- Closes the inner end of a pool robot's hollow brush roller and carries its bearing bush.
- Datum: the roller core's end face; depth counts into the core.
- Core: ABS, 70 mm outside, bore 65.2 mm at the end, narrowing inward by 0.6° a side. A foam float sits in it, from depth 11.5 or deeper.
- A stretched brush mat runs 3.5 mm past the core's end.
- Bush: for a 12 mm rod; 16.1 mm across, tapering by 0.6° a side, 10.8 long, with a flange 20 × 1 mm outside.
- The robot's middle plane is 5 mm outside the core's end; a 1.2 mm thrust washer lies on it.
- Load: up to 50 N across the rod when the robot is set down full of water.
- The roller must flood and drain freely and hold no air.
- 120,000 a year.

The core is ABS, so an ABS plug can be cemented into it, which needs no screws under the brush. A thin spigot, about 2 mm thick, reaches 11 mm into the bore and ends just before the float.

Outside the core, a rim of 69.4 mm carries the last few millimetres of the mat. Its face lies 3.2 mm out, which leaves room for the bush's flange and half the washer, with 0.2 mm of play.

The bush is pressed into a hub 20.6 mm across, with the same 0.6° taper, so it grips along its length. At 50 N the seat sees about 0.3 MPa. Six ribs tie hub to spigot.

Between the ribs, six slots 5 mm wide let water in and air out. Each reaches out to the core's bore, at a radius of 32.6 mm, and runs on through the whole length of the spigot. Round 5 mm holes inside the spigot would end at a radius of 28.6 mm, so 4 to 7.5 mm of air would stay at the top, depending on where the roller stops. With the slots, at most 3.2 mm stays at this end at a stop, and leaves as the roller turns. The spigot keeps about 85% of its cemented surface, and 2 mm of rim is left outside each slot to carry the mat. The gate is on the outer face, outside the bush's flange, where nothing bears.

The part in CadQuery (millimetres):

```python
"""Roller plug. z counts from the robot's middle plane into the roller; the core's end face is at z = CORE_IN."""

import math
import cadquery as cq

DRAFT, SEAT_DRAFT = 0.7, 0.6
WALL = 2.5
COVE = 1.2  # radius of inside corners, about half a wall
CORE_D = 70
CORE_WALL = 2.4
CORE_IN = 5
BUSH_D = 16
BUSH_L = 12
WASHER = 1.2
PLUG_FACE = WASHER / 2 + 1.2


def tan(degrees):
    return math.tan(math.radians(degrees))


def slot_outline(r, grow=0.0):
    """The outline of a flood slot, larger all round by grow."""
    return (
        cq.Sketch()
        .push([(r - 4.5, 0)])
        .rect(9 + 2 * grow, 5 + 2 * grow)
        .reset()
        .vertices("<X")
        .fillet(2.4 + grow)
        .reset()
    )


def bush_seat():
    """The seat of a roller bush, from its mouth down; the bush has the same taper."""
    return cq.Workplane("XY").circle(BUSH_D / 2).extrude(BUSH_L - 1, taper=SEAT_DRAFT)


def make_roller_plug():
    r, face = CORE_D / 2 - CORE_WALL, PLUG_FACE
    floor = face + WALL
    plug = (
        cq.Workplane("XZ")
        .polyline([
            (0, face),
            (CORE_D / 2 - 0.3, face),
            (CORE_D / 2 - 0.3, CORE_IN),
            (r - 0.03, CORE_IN),
            (r - 0.16, CORE_IN + 10),
            (r - 0.8, CORE_IN + 11),
            (r - 2, CORE_IN + 11),
            (r - 2.2, floor),
            (0, floor),
        ])
        .close()
        .revolve(360, (0, 0, 0), (0, 1, 0))
    )

    boss_height = face + BUSH_L - 1 - (CORE_IN - 1)
    boss = (
        cq.Workplane("XY", origin=(0, 0, CORE_IN - 1))
        .circle((BUSH_D + 4.6) / 2 + boss_height * tan(DRAFT))
        .extrude(boss_height, taper=DRAFT)
    )
    # the floor's inside corners, at the boss and at the outer wall
    corners = cq.selectors.BoxSelector((-r, -r, floor - 0.1), (r, r, floor + 0.1), boundingbox=True)
    plug = plug.union(boss).edges(corners).fillet(COVE)

    rib_height = 7
    grow = rib_height * tan(DRAFT)
    rib_in, rib_out = 9.2, r - 1.3
    ribs = (
        cq.Workplane("XY", origin=(0, 0, CORE_IN - 1))
        .polarArray((rib_in + rib_out) / 2, 0, 360, 6)
        .rect(rib_out - rib_in + 2 * grow, 1.3 + 2 * grow)
        .extrude(rib_height, taper=DRAFT)
    )
    plug = plug.union(ribs)

    # the roller floods through these slots; they reach the core's bore, so that the air gets out
    slot_height = CORE_IN + 12 - face
    slot = (
        cq.Workplane("XY", origin=(0, 0, face))
        .placeSketch(
            slot_outline(r),
            slot_outline(r, slot_height * tan(DRAFT)).moved(cq.Location(cq.Vector(0, 0, slot_height))),
        )
        .loft(ruled=True)
    )
    for k in range(6):
        plug = plug.cut(slot.rotate((0, 0, 0), (0, 0, 1), 30 + 60 * k))

    return plug.cut(bush_seat().translate((0, 0, face)))


result = make_roller_plug()
```
